A toy robot's claw has three fingers that move as one, opening 30 degrees by hand. They are made as a front and a back half; yours is the back. Measure from the pivot axis at the seam between them.

- Pivot pin, fixed to the palm: 4.85 mm across at the seam, 4.6 mm at 12 mm back.
- Palm's lower edge: 6 mm below.
- Palm's inner face: 12.1 mm back. A rubber ring, 5 mm inside and 1 mm thick, goes between it and the fingers, squeezed to 0.8 mm.
- Stop pins: 2.6 mm across, 6 mm from the axis, one straight above and one inward, 9 degrees above level.
- Front half: has a 4 mm dowel, 3 mm long, 2.9 mm inward and 11 mm below.
- Thumb tip: 27 mm inward, 13 mm below.

The claw holds 10 g, and must bear 25 N at the fingertips against either stop. Yearly need: 100,000.

Twenty-five newtons at the tip, 33 mm from the pivot, press on a stop pin with 152 N, since lug and pin meet 5.4 mm from the axis. The lug that takes this is, with the front half, 16 mm wide, and its draft thins it from 2.6 mm at the seam to 2.3 mm at its sides. Bent 1.84 mm from the hub, it sees 280 / 15.3 = 18 MPa, which ABS bears.

The piece is injection moulded, and all its features open along the pivot. Each finger is a row of three stepped segments, and the middle finger is longest. The outer fingers reach 11.8 mm from the seam, 0.3 mm inside the palm's face. The ringed boss reaches 12.9 mm, but stays over 8 mm below the axis as the claw swings, clear of the palm's lower edge. A pocket 6.6 mm deep hollows the thick middle from the seam side, so that it sinks less. Behind it the outer finger's middle segment is still 4 mm thick, and may show a faint sink.

The hub is 7.6 mm across and ends 11.3 mm back, which squeezes the ring to 0.8 mm. Its bore starts at 5.05 mm. The dowel's socket is 4.1 mm, with 0.1 mm for solvent cement, which leaves no screw on show.

CAD program (build123d, mm):

```python
"""Fingers back. The origin lies at the seam, 13.3 mm inward of the pivot axis and 79.4 mm above it; x points inward, y back and z up. Outlines are listed with outward positive, and hand() flips them."""

import math
from functools import cache
from build123d import *

X, Y, Z = (1, 0, 0), (0, 1, 0), (0, 0, 1)
FRONT, BACK = -1, 1  # halves that part across y
RIGHT = -1
DRAFT = 1.0
CORE_DRAFT = 0.6  # bosses, ribs and bores
LEAD_IN = 0.3
CEMENT = 0.1  # play on the diameter of a peg that is solvent-bonded
O_RING_CORD = 1
PALM_DEPTH = 13.5
PALM_WALL = 1.4
CLAW_BEVEL = 0.5
KNUCKLE = (13.3, -79.4)
KNUCKLE_PIN = 5
KNUCKLE_HUB = 7.6
FINGERS = (  # outline and half depth of the middle finger, the pads, the outer fingers' three segments, and the root
    (((15.6, -85.9), (15.3, -90.6), (13.6, -94.4), (11.8, -94.4), (10.8, -96.4), (1.2, -102), (-0.2, -101.4), (-2.8, -102.9), (-10.8, -102.4), (-13.8, -98), (-12.2, -95.8), (-9.4, -96.4), (-5.6, -95.8), (1, -91.2), (4.1, -85.9)), 4),
    (((14.9, -86.3), (14.6, -90.4), (12.8, -93.8), (11.2, -93.8), (10, -95.7), (1.2, -101), (-4.6, -99.6), (-4.8, -96.2), (1.6, -91.6), (4.9, -86.3)), 8),
    (((14.2, -85.9), (13.9, -90.2), (12.2, -93.2), (9, -94), (5.8, -90.2), (6.5, -85.9)), 11.8),
    (((11, -91), (8.8, -95.5), (-0.2, -100.5), (-1.2, -97.4), (7.2, -89.4)), 10.6),
    (((2, -97), (0.6, -99.6), (-3, -101.9), (-9.2, -101.5), (-10.8, -98.8), (-8.8, -97)), 9.4),
    (((15.6, -82), (13.4, -87), (10, -87), (10.4, -82)), 10.4),
)
FINGER_JOINT, FINGER_BOSS = (10.4, -90.4), 5.2
FINGER_ROOM, FINGER_ROOM_DEPTH, FINGER_DOWEL = ((6.8, -87.6), (6.8, -95.2), (-3, -100.3), (-8.4, -100.1), (-8.4, -98.4), (-3.8, -98.2), (2.8, -92.6), (5.7, -87.6)), 6.6, (4, 3)  # dowel: diameter, length
CLAW_LUG = (25, 7.3, 1.3)


def spot(axis, u, v, h):
    """A point at h along an axis; u and v are the other two coordinates, in the order x, y, z."""
    return Vector(*{X: (h, u, v), Y: (u, h, v), Z: (u, v, h)}[axis])


def contour(points, axis, h, grow=0.0):
    """The edges of a closed outline through corners (u, v) or (u, v, radius), grown outward all round."""
    corners, edges = [Vector(p[0], p[1]) for p in points], []
    hand = math.copysign(1, sum(a.cross(b).Z for a, b in zip(corners, corners[1:] + corners[:1])))
    stations = []
    for k, (here, point) in enumerate(zip(corners, points)):
        before, after = here - corners[k - 1], corners[(k + 1) % len(corners)] - here
        come, go = before.normalized(), after.normalized()
        out_in, out_go = (Vector(w.Y, -w.X) * hand for w in (come, go))
        tip = here + (out_in + out_go) * (grow / (1 + out_in.dot(out_go)))
        turn = math.atan2(come.cross(go).Z, come.dot(go))
        if len(point) < 3 or abs(turn) < 0.02:
            stations.append([tip])
            continue
        half, convex = math.tan(abs(turn) / 2), math.copysign(1, turn * hand)
        r = max(min(point[2], 0.47 * min(before.length, after.length) / half) + grow * convex, 0.1)
        stations.append([tip - come * r * half, tip + (go - come).normalized() * r * (math.hypot(1, half) - 1), tip + go * r * half])
    stations = [[spot(axis, p.X, p.Y, h) for p in station] for station in stations]
    for station, following in zip(stations, stations[1:] + stations[:1]):
        if len(station) == 3:
            edges.append(Edge.make_three_point_arc(*station))
        edges.append(Edge.make_line(station[-1], following[0]))
    return edges


def walled(rims):
    """The solid between outlines that have the same corners."""
    walls = [Face(Wire.make_polygon((a @ 0, a @ 1, b @ 1, b @ 0))) if a.geom_type == GeomType.LINE else Face.make_surface_from_curves(a, b) for foot, top in zip(rims, rims[1:]) for a, b in zip(foot, top)]
    return Solid(Shell([Face(Wire(rims[0])), *walls, Face(Wire(rims[-1]))]))


def prism(points, axis, start, end, draft=DRAFT, grow=0.0, bevel=0.0):
    """An outline drawn out along an axis; it narrows from start to end by the draft, and its end may be bevelled."""
    foot = contour(points, axis, start, grow)
    if not draft:
        return Solid.extrude(Face(Wire(foot)), Vector(axis) * (end - start))
    grow -= abs(end - start) * math.tan(math.radians(draft))
    tops = [(end - math.copysign(bevel, end - start), grow), (end, grow - bevel)] if bevel else [(end, grow)]
    return walled([foot, *(contour(points, axis, *top) for top in tops)])


def flipped(points, side):
    return [(side * p[0], *p[1:]) for p in points]


def post(axis, u, v, start, end, d, draft=0.0):
    """A round post or hole along an axis, d across at its start; it widens toward its end by the draft."""
    at = Plane(spot(axis, u, v, start), z_dir=Vector(axis) * (end - start))
    length = abs(end - start)
    return Solid.make_cone(d / 2, d / 2 + length * math.tan(math.radians(draft)), length, at) if draft else Solid.make_cylinder(d / 2, length, at)


def hole(axis, u, v, start, end, d):
    """A cored hole, d across at its mouth."""
    return post(axis, u, v, start, end, d, -CORE_DRAFT)


def seat_hole(axis, u, v, start, end, d, lead=LEAD_IN, draft=0.0):
    """A hole for a pin or peg, with a lead-in at its start."""
    way, narrow = math.copysign(1, end - start), abs(end - start) * math.tan(math.radians(draft))
    return turned(((d / 2 + lead, start), (d / 2, start + way * lead), (d / 2 - narrow, end)), axis, u, v)


def turned(profile, axis, u=0.0, v=0.0):
    """A body of revolution from corners (radius, place along the axis) or (radius, place, edge radius), closed along the axis."""
    corners = [*profile, *((0, p[1]) for p in (profile[-1], profile[0]) if p[0])]
    spun = Solid.revolve(Face(Wire(contour(corners, Y, 0))), 360, Axis.Z)
    return spun.moved(Plane(spot(axis, u, v, 0), x_dir=spot(axis, 0.6, 0.8, 0), z_dir=axis).location)


def polar(r, degrees, centre=(0, 0)):
    return centre[0] + r * math.cos(math.radians(degrees)), centre[1] + r * math.sin(math.radians(degrees))


def hand(points):
    return flipped(points, RIGHT)


def layers(plates, half, inset=0.0):
    """Outlines drawn out from the seam, each to its own depth, with bevelled edges."""
    return [prism(hand(outline), Y, -half * inset, half * (depth - inset), grow=-inset, bevel=0 if inset else CLAW_BEVEL) for outline, depth in plates]


def ringed_boss(at, start, end, d, bore, floor):
    """A boss with a bevelled rim and a sunk middle."""
    way = math.copysign(1, end - start)
    return turned(((d / 2 + 0.05, start), (d / 2, end - way * 0.4), (d / 2 - 0.4, end), (bore / 2 + 0.2, end), (bore / 2, floor)), Y, *hand([at])[0])


def fingers(half):
    """Half of three fingers in one, each of three stepped segments, the middle one longest. The palm's halves squeeze an O-ring against their hub."""
    (u, z), (lean, length, lug), wide, (d, reach) = KNUCKLE, CLAW_LUG, PALM_DEPTH - PALM_WALL, FINGER_DOWEL
    tail = [polar(r, 90 + lean, polar(side * lug, lean, KNUCKLE)) for r, side in ((0, 1), (length, 1), (length, -1), (0, -1))]
    joint, side = hand([FINGER_JOINT])[0], half * FINGERS[2][1]
    with BuildPart() as shell:
        add(layers(FINGERS, half))
        add([prism(hand(tail), Y, 0, half * 8), post(Y, -u, z, 0, half * (wide - (0.05 if half == FRONT else 0.8 * O_RING_CORD)), KNUCKLE_HUB, -CORE_DRAFT)])
        add(ringed_boss(FINGER_JOINT, side - half, side + half * 1.1, FINGER_BOSS, 2.6, side + half * 0.4))
        add([prism(hand(FINGER_ROOM), Y, 0, half * FINGER_ROOM_DEPTH), post(Y, -u, z, 0, half * (wide + 1), KNUCKLE_PIN + 0.05, CORE_DRAFT)], mode=Mode.SUBTRACT)
        if half == FRONT:
            add(turned(((d / 2 - 0.35, reach), (d / 2 - 0.05, reach - 0.3), (d / 2, 0)), Y, *joint))
            add(hole(Y, *joint, reach, side + 2, d - 1.9), mode=Mode.SUBTRACT)
        else:
            add(seat_hole(Y, *joint, 0, side - 2, d + CEMENT, draft=CORE_DRAFT), mode=Mode.SUBTRACT)
    return shell.part


@cache
def make_fingers_back():
    return fingers(BACK)


result = make_fingers_back()
```
